Six insulated leads, 2.3 mm each, must pass from a motor's inside to its terminal box without letting an explosion through. Your part holds them; epoxy will be potted round them in it on the bench, and the set is then screwed in from above.

The box floor has a flat, nearly round pad 30 mm across with an M20 × 1.5 thread right through, 18 mm of iron. Winding lies beneath, so don't come out below the iron. A wrench has to reach from above.

Either side may see 10.5 bar. The thread is itself a flame joint and needs at least five full turns and 8 mm of engagement. The resin must not creep out, even if its bond to the metal fails. Warm, damp air; 3,000 pieces a year.

Brass C360 turns freely and doesn't rust into the iron thread. Sawn from hexagon bar 24 across flats, the part has its wrench head before turning starts; the head is 6 high and stays on the 30 pad.

The shank is 12 long. A relief 2.5 wide and 17.7 across lets the threading tool run out and the head seat flat. With a 1 mm end chamfer, 8.5 of full thread remains, 5.6 turns, and the end stays well inside the iron.

A 13 bore leaves room for resin round each of six leads and 2.35 of brass at the relief. Pressure pushes the resin with 1.05 × 133 = 139 N. Should the bond fail, a groove 15 across and 4.15 wide still keys it: its step has 44 mm², so the resin sees about 3 MPa. The groove lies in the head, where the wall is thickest.

The part in build123d (millimetres):

```python
"""Lead bush."""

from build123d import *

ENTRY_M = 20
BUSH_AF, BUSH_HEAD, BUSH_L, BUSH_BORE, BUSH_RELIEF, BUSH_KEY = 24, 6, 12, 13, (17.7, 2.5), (15, 1, 4.15)


def turned(points, blends=(), radius=2):
    """A solid of revolution about z through (r, z) points, rounded at the blends."""
    with BuildPart() as part:
        with BuildSketch(Plane.XZ) as sketch:
            Polygon(*points, align=None)
            if blends:
                fillet([sketch.vertices().sort_by_distance(p)[0] for p in blends], radius)
        revolve(axis=Axis.Z)
    return part.part


def bush_room():
    """The bore of the lead bush, with the groove that keys the resin."""
    r, (key_d, key_z, key_w) = BUSH_BORE / 2, BUSH_KEY
    return turned([(0, -BUSH_L), (r, -BUSH_L), (r, key_z), (key_d / 2, key_z), (key_d / 2, key_z + key_w), (r, key_z + key_w), (r, BUSH_HEAD), (0, BUSH_HEAD)])


def hexagon(across, height, bore=0):
    with BuildPart() as part:
        with BuildSketch():
            RegularPolygon(across / 2, 6, major_radius=False)
        extrude(amount=height)
        if bore:
            Hole(bore / 2)
    return part.part


neck, relief, r = BUSH_RELIEF[0] / 2, BUSH_RELIEF[1], ENTRY_M / 2
with BuildPart() as bush:
    add(hexagon(BUSH_AF, BUSH_HEAD))
    add(turned([(0, 0), (neck, 0), (neck, -relief), (r, -relief), (r, 1 - BUSH_L), (r - 1, -BUSH_L), (0, -BUSH_L)]))
    add(bush_room(), mode=Mode.SUBTRACT)

result = bush.part
```
